- Takes 3 W from a computer's processor, over the board's edge, to a metal plate beneath the case.
- Datum: computer's corner in plan; Z up from the plate's inner face.
- Processor: 14 x 14 mm, centred at (27, 31), top at Z = 8.7. On it lies a soft gap pad, 1.5 mm thick, to be squeezed by 0.5.
- The board's edge is at Y = 0. A video socket stands at X = 24.5 to 39.5, Y = -1 to 11, up to Z = 13.9.
- Another board's underside is at Z = 19.4. Posts and solder pins limit X to between 6.5 and 37.
- The plate is reached through a floor slot of 29 x 8 mm, from (7, -9.5). M3 x 8 screws come up through the 1.5 mm plate at X = 13.5 and 29.5, Y = -5.5.
- 50 a year.

The heat must climb over a socket and come down beside the board, so the bridge is an arch between a sole and a leg. Aluminium 6063 conducts at about 200 W/mK and mills cleanly.

The arch's underside is at Z = 14.4, 0.5 mm over the socket, and its top at 18, 1.4 mm under the upper board. That leaves 3.6 mm of metal. At 28 mm wide and 14 mm long it resists with 0.014 / (200 x 0.0001) = 0.7 K/W, or 2 K at 3 W. Over the processor the sole is 8.3 mm thick.

The step from foot to sole is 9.7 mm. It sets the pad's squeeze, so both faces are milled in one set-up, from sawn flat bar.

The leg is 7 mm thick. Its two M3 threads are 7.5 mm deep, and the screws use 6.5.

CAD program (FreeCAD, mm):

```python
"""Heat bridge. Its sole presses the pad onto the processor; its leg stands beside the computer, on the heat plate.

Z = 0 is the top of the case's 2 mm floor here, so the plate's inner face is at Z = -2, and each height is 2 less than in the brief.
"""

import FreeCAD as App
import Part
from FreeCAD import Vector

WALL = 2
PROCESSOR = (14, 14, 1.3)
GAP_PAD, PAD_SQUEEZE = 1.5, 0.5
BRIDGE_X, BRIDGE_Y, BRIDGE_TOP = (7.5, 35.5), (-9, 38), 16
BRIDGE_LEG, BRIDGE_ARCH, ARCH_Z = 7, 14, 12.4  # the arch clears the computer's video socket
BRIDGE_SCREWS = [(x, BRIDGE_Y[0] + BRIDGE_LEG / 2) for x in (BRIDGE_X[0] + 6, BRIDGE_X[1] - 6)]
TAP_DEEP, TAP_DRILL = 7.5, (2.5, 9.5)  # M3
COMPUTER = (85, 56, 1.4)  # Raspberry Pi 3 outline, with four M2.5 on 58 x 49
BOSS_HIGH = 4
COMPUTER_TOP = BOSS_HIGH + COMPUTER[2]
BRIDGE_SOLE = COMPUTER_TOP + PROCESSOR[2] + GAP_PAD - PAD_SQUEEZE

(start, end), leg = BRIDGE_Y, BRIDGE_Y[0] + BRIDGE_LEG
profile = [(start, -WALL), (leg, -WALL), (leg, ARCH_Z), (leg + BRIDGE_ARCH, ARCH_Z), (leg + BRIDGE_ARCH, BRIDGE_SOLE), (end, BRIDGE_SOLE), (end, BRIDGE_TOP), (start, BRIDGE_TOP)]
points = [Vector(BRIDGE_X[0], y, z) for y, z in profile]
bridge = Part.Face(Part.makePolygon(points + points[:1])).extrude(Vector(BRIDGE_X[1] - BRIDGE_X[0], 0, 0))
for x, y in BRIDGE_SCREWS:
    bridge = bridge.cut(Part.makeCylinder(3 / 2, TAP_DEEP, Vector(x, y, -WALL)))  # M3
    bridge = bridge.cut(Part.makeCylinder(TAP_DRILL[0] / 2, TAP_DRILL[1], Vector(x, y, -WALL)))

result = bridge
Part.show(result)
```
